One crane hook holds a lifting beam by a pedestal on its two rails. The pedestal has a front and a back; this piece is either of them, eight a year.

Heights are from the rails' top, widths from the middle between the rails.

- The rails' inner faces are 150 mm to each side. Their corners are rounded to 16 mm.
- A top plate with the lifting eye lies with its underside at 170 mm. Side plates stand with their inner faces 188 mm to each side.
- The hook pulls up with 32 kN, shared by front and back, up to 8° out of the piece's plane.
- The pull must not spread or twist the rails.
- Two pipes run lengthwise below, their tops at 216 mm down.
- A cable conduit of 49.8 mm passes through on the middle line, 116 mm down.

Each piece carries 16 kN from the top plate into two rails. A flat 12 mm S355 plate does it, laser cut in one outline and welded in.

The upper part, 376 mm wide and 170 mm high, fills the space between the side plates, which brace it against the slanting pull, and stands on the rails. Below it a tongue, 298 mm wide, goes down between them and is welded to both inner faces. It ties the rails together and takes the pull in shear: 8 kN on about 200 mm of weld each side, below the rail's rounded corner, or 40 N/mm. A tongue of the full 300 mm would have no play between the rails, which draw together as they are welded; the welds bridge the 1 mm at each side. It ends at 215 mm, 1 mm above the pipes' tops: at 216 mm it could land on them before the upper part stands on the rails.

A 50 mm hole passes the conduit. The upper part also has one 55 mm and two 26 mm holes in a row. Across them 269 mm of plate remain, so the stress is 16,000 / (269 × 12) = 5 MPa.

The model, in CadQuery:

```python
"""Near cheek: the pedestal's front or back, drawn flat. x runs across from the middle between the rails, y up from their top."""

import cadquery as cq

RAIL_W = 150
RAIL_R = 16
RAIL_X = 225
INSIDE = RAIL_X - RAIL_W / 2
CROSS_H = 200
CROSS_BOTTOM = -RAIL_R - CROSS_H  # the pipes' tops
TONGUE_PLAY = 1  # to each rail, and to the pipes below
DUCT_D, DUCT_Z = 50, -RAIL_R - CROSS_H / 2  # hole for the cable conduit, and its height
PLATE_T = 12
PEDESTAL_W = 400
PEDESTAL_TOP_T = 30
NEAR_PEDESTAL = (2090, 200)
CHEEK_HOLES, CHEEK_HOLES_DOWN = ((0, 55), (-94, 26), (94, 26)), 70
height = NEAR_PEDESTAL[1]

plate = (
    cq.Workplane("XY")
    .rect(PEDESTAL_W - 2 * PLATE_T, height - PEDESTAL_TOP_T)
    .extrude(PLATE_T)
    .translate((0, (height - PEDESTAL_TOP_T) / 2, 0))
)
tongue_h = -CROSS_BOTTOM - TONGUE_PLAY
tongue = (
    cq.Workplane("XY")
    .center(0, -tongue_h / 2)
    .rect(2 * (INSIDE - TONGUE_PLAY), tongue_h)
    .extrude(PLATE_T)
)
plate = plate.union(tongue)

for x, d in CHEEK_HOLES:
    plate = plate.cut(cq.Workplane("XY").center(x, height - CHEEK_HOLES_DOWN).circle(d / 2).extrude(PLATE_T))
plate = plate.cut(cq.Workplane("XY").center(0, DUCT_Z).circle(DUCT_D / 2).extrude(PLATE_T))

result = plate
```
